Signal leads lie in a loop round the resolver at the rear of a servo motor. A nut and shaft end turn there at 4,500 rpm, and this part keeps the leads away from them.

- Datum: the resolver's rear end, z to the rear.
- Resolver: 36.83 across, 16 long; a groove round it, 34 at its floor, runs from z −13.5 to −11.9.
- Three clamps, 10.4 across, already grip that groove at 90°, 210° and 330°.
- A socket stands beside the resolver at 60°, from radius 20.6 outward, on an arm that joins it to the resolver from z −10 to −7.
- The rear shield's face lies round the resolver at z −13.7. Three screw heads, 5.5 across, stand on it at 30°, 150° and 270°, on radius 22.5, up to z −10.7.
- Nut: 18.5 over its corners, to z 9.9. Shaft end: 10 across, to z 11.5.
- Leads: from radius 26 outward in their loop; from radius 22.4 where they leave the socket's plug, at z 4.
- Fitted and removed by hand, without screws.
- Up to 130 °C; 20,000 a year.

A closed cap that snaps onto the resolver needs no room for screws. I mould it in PA6-GF30, which stands 130 °C and still lets thin fingers spring.

A skirt reaches 5 mm over the resolver with 0.1 mm of play all round, and a step inside rests on its end. From there the wall, 1.5 mm thick at its foot and 1.1 mm at its end, narrows to a top 25 mm across. Its inside lies 1.8 mm beyond the shaft's end.

Three fingers, 9 mm wide, reach forward at 0°, 120° and 240°, between the clamps and clear of the socket. Their barbs catch 0.5 mm deep in the same groove, with 0.2 mm of play lengthwise.

The fingers' ends, 0.3 mm off the shield, offer no hold to lift them by, and barbs with catching faces square to the pull would not leave the groove. So these faces lean by 45°, and a pull to the rear bends the fingers out. Each finger has two legs beside its slot, 2.4 x 1.25 mm and 7.6 mm long. At 9,500 MPa, bending them by 0.5 mm takes about 25 N, and with friction of 0.3 that needs a pull of 25 x 1.3 / 0.7 = 46 N at the barb.

The smooth wall narrows toward the hand, which would slip off it at such a pull. Two lugs therefore stand out from the skirt's edge at 180° and 300°, 10 mm wide and 2.6 mm deep, 8.7 mm off the shield and, at their corners, 3.2 mm inside the leads' loop. With the leads pushed aside, a fingertip under each lug tips the guard over the resolver's edge at 60°. The barb at 240° comes out first, at 46 x 36.8 / 29 = 58 N, or 29 N a fingertip, and the other two follow with less.

Behind each barb the wall has a 4 mm slot, through which a blade of the mould forms the catching face, so no slide is needed. The slot's sides lean by 3°, because the halves of the mould shut on each other there.

The part in build123d (millimetres):

```python
"""Resolver guard. It stands on the resolver's end; three fingers reach between the clamps and snap into the same groove.

Here z = 0 is the skirt's front edge, 5 mm ahead of the resolver's rear end.
"""

import math
from build123d import *

CORE_DRAFT, CAST_R = 1.5, 0.8
RESOLVER_D = 36.83
RESOLVER_L = 16
RESOLVER_LIP = 2.5
RESOLVER_GROOVE_W = 1.6
GUARD_SKIRT, GUARD_H, GUARD_TOP_D, GUARD_WALL = 5, 19.5, 25, 1.2
FINGER_ANGLES, FINGER_W, FINGER_SLOT, FINGER_BARB = (0, 120, 240), 9, 4, 0.5  # of the guard
SHUT_OFF = 3  # lean of the slots' sides, along which the mould's halves shut on each other
FINGER_CATCH = RESOLVER_LIP + RESOLVER_GROOVE_W + GUARD_SKIRT - RESOLVER_L + 0.05  # outer end of the catching faces, which lean by 45 degrees and pass the groove's edge with 0.2 of play
LIFT_ANGLES, LIFT_W, LIFT_R, LIFT_T = (180, 300), 10, 22.5, 1.5  # lugs to pull the guard off by
BEAD_PLAY = 0.1


def turned(x, y, angle):
    c, s = math.cos(math.radians(angle)), math.sin(math.radians(angle))
    return x * c - y * s, x * s + y * c


def swung(corners, angle):
    return [(*turned(x, y, angle), *rest) for x, y, *rest in corners]


def mirrored(corners):
    return [(x, -y, *rest) for x, y, *rest in corners[::-1]]


def both_sides(corners):
    return corners + mirrored(corners)


def figure(corners, plane=Plane.XY):
    """A sketch through corners (x, y) or (x, y, radius)."""
    with BuildSketch(plane) as sketch:
        with BuildLine():
            FilletPolyline([c[:2] for c in corners], radius=[c[2] if len(c) > 2 else 0 for c in corners], close=True)
        make_face()
    return sketch.sketch


def half_section(corners):
    """A sketch to revolve about z, through corners (r, z) or (r, z, radius)."""
    return figure(corners, Plane.XZ)


def drafted(sketch, amount, angle):
    """A prism along z that narrows away from its sketch; at a negative angle it widens."""
    with BuildPart() as prism:
        extrude(sketch, amount, dir=(0, 0, 1))
        walls = [f for f in prism.faces() if abs(f.normal_at().Z) < 0.01]
        draft(walls, level(sketch.bounding_box().min.Z), angle * math.copysign(1, amount))
    return prism.part


def cast_room(corners, mouth, floor, angle=CORE_DRAFT):
    """What a core of the die leaves free: drafted, and rounded at its floor."""
    with BuildPart() as core:
        add(drafted(figure(corners, level(mouth)), floor - mouth, angle))
        fillet(core.edges().filter_by_position(Axis.Z, floor - 0.01, floor + 0.01), CAST_R)
    return core.part


def level(z):
    return Plane.XY.offset(z)


def finger_slots():
    """Over each barb the guard is open, so that the mould needs no slide; the slots widen away from the barbs."""
    inner, top = RESOLVER_D / 2 - FINGER_BARB - 0.1, GUARD_SKIRT + 3
    with BuildPart() as slots:
        for angle in FINGER_ANGLES:
            add(drafted(figure(swung(both_sides([(inner, -FINGER_SLOT / 2), (inner + 6, -FINGER_SLOT / 2)]), angle), level(FINGER_CATCH)), top - FINGER_CATCH, -SHUT_OFF))
    return slots.part


bore, top, barb, tip = RESOLVER_D / 2 + BEAD_PLAY, GUARD_TOP_D / 2, RESOLVER_D / 2 - FINGER_BARB, FINGER_CATCH - 1.55
window = [(top, FINGER_W / 2), (2 * top, FINGER_W / 2), turned(3 * top, 0, 60), *swung([(2 * top, -FINGER_W / 2), (top, -FINGER_W / 2)], 120)]
with BuildPart() as guard:
    revolve(half_section([
        (bore + 0.15, tip), (bore + GUARD_WALL + 0.05, tip), (bore + GUARD_WALL + 0.15, 0), (bore + GUARD_WALL, GUARD_SKIRT + GUARD_WALL, 1), (bore - 1, GUARD_SKIRT + GUARD_WALL), (top, GUARD_H, 2),
        (0, GUARD_H), (0, GUARD_H - GUARD_WALL), (top - 0.7, GUARD_H - GUARD_WALL, 0.8), (bore - 1 - GUARD_WALL, GUARD_SKIRT), (bore, GUARD_SKIRT)]), Axis.Z)
    for angle in FINGER_ANGLES:
        add(cast_room(swung(window, angle), tip - 0.1, 0), mode=Mode.SUBTRACT)
        side = Plane((0, 0, 0), (*turned(1, 0, angle), 0), (*turned(0, -1, angle), 0))
        nose = FINGER_CATCH - (bore + 0.15 - barb)  # as far forward as inward: 45 degrees
        extrude(figure([(barb, nose), (bore, tip), (bore + 0.6, tip), (bore + 0.6, FINGER_CATCH), (bore + 0.15, FINGER_CATCH)], side), FINGER_SLOT / 2 - 0.15, both=True)
    # The lugs' undersides lie in the mould's parting plane
    for angle in LIFT_ANGLES:
        lug = both_sides([(bore + 0.3, -LIFT_W / 2), (LIFT_R, -LIFT_W / 2, 1.5)])
        add(drafted(figure(swung(lug, angle)), LIFT_T, CORE_DRAFT))
    add(finger_slots(), mode=Mode.SUBTRACT)

result = guard.part
```
